A rubber stop pad on a robot arm needs a rigid back by which it can be screwed to a flat iron or steel lug. The pad is 36 × 26 mm with 3 mm corners and is vulcanised onto this part. The lug has two M5 threads, at least 9 mm deep and 18 mm apart on the pad's long centre line, and the screws' button heads are 2.75 mm high. From lug to free rubber face the whole must measure 16 mm, and the rubber must be able to give 10 mm before the heads are touched. The push is up to 19.5 kN, straight onto the lug. Each arm has six, which makes 6,000 a year.

The push goes straight through to a flat lug, at about 19,500 / 880 = 22 MPa, so the plate hardly bends and can be thin. The travel sets the limit: 16 − 10 − 2.75 leaves 3.25 mm, and 3 mm is the sheet size below it.

The outline is the pad's own, 36 × 26 mm with 3 mm corners, so the rubber is backed to its edge. Two 5.5 mm holes, 18 mm apart, pass the M5 screws and leave 6.25 mm of steel to each end.

S235 sheet is laser-cut, which suits a flat part with two holes. Tumbling takes off the burr, so the plate lies flat in the rubber mould. A black phosphate coat gives the bond a clean, rough surface.

The model, in CadQuery:

```python
"""Buffer plate."""

import cadquery as cq

CLEAR = {3: 3.4, 4: 4.5, 5: 5.5, 6: 6.6, 8: 9, 10: 11, 12: 13.5}
BUFFER = (36, 26, 16)
BUFFER_SCREWS = 18
BUFFER_PLATE = 3

long, wide, _ = BUFFER

# A flat piece on z = 0, less its holes.
result = (
    cq.Workplane("XY")
    .box(long, wide, BUFFER_PLATE, centered=(True, True, False))
    .edges("|Z")
    .fillet(3)
    .faces(">Z")
    .workplane(origin=(0, 0, BUFFER_PLATE))
    .pushPoints([(BUFFER_SCREWS / 2, 0), (-BUFFER_SCREWS / 2, 0)])
    .hole(CLEAR[5])
)
```
